- Holds a side door shut: the cam of a quarter-turn latch swings down behind it.
- Datum: the deck's top, and the door's outer face.
- The latch's axis is 105 mm above the deck. Shut, its cam hangs 37 below the axis; open, it lies level and reaches 9 below.
- The cam's outer face is 42 inside the door's outer face.
- The deck is flat only from 36 inside the door's face inward, because its edge is folded down.
- Pull on the door: 400 N at each latch, from wind and seal.
- Wet, dusty, shaken by an engine.
- 160 a year.

Only a narrow strip of flat deck lies outside the cam, so the keeper is a single upright plate: 4.76 mm S355, laser-cut and welded to the deck. It fits between the cam's face and the start of the fold, with 0.1 mm to the cam.

Its height follows from the cam. At 85 mm it overlaps the closed cam by 17, and the open cam passes 11 above it.

The 400 N acts about 77 above the deck and bends the plate across its thin way. The foot is therefore 80 wide: 400 × 77 / 302 mm³ = 102 MPa. Higher up the moment falls, and the plate narrows to 36 at the top, with corners rounded to 8 mm.

The model, in CadQuery:

```python
"""Latch keeper. It stands on the deck's top at z = 0; y = 0 is the middle of its thickness, 39.5 inside the door's outer face."""

import cadquery as cq

T5 = 4.76
DECK_Z = 500
LATCH_Z = 605


def make_latch_keeper():
    top = LATCH_Z - DECK_Z - 20
    keeper = (
        cq.Workplane("XZ")
        .polyline([(40, 0), (40, 12), (18, top), (-18, top), (-40, 12), (-40, 0)])
        .close()
        .extrude(T5 / 2, both=True)
        .edges("|Y and >Z")
        .fillet(8)
    )
    return keeper


result = make_latch_keeper()
```
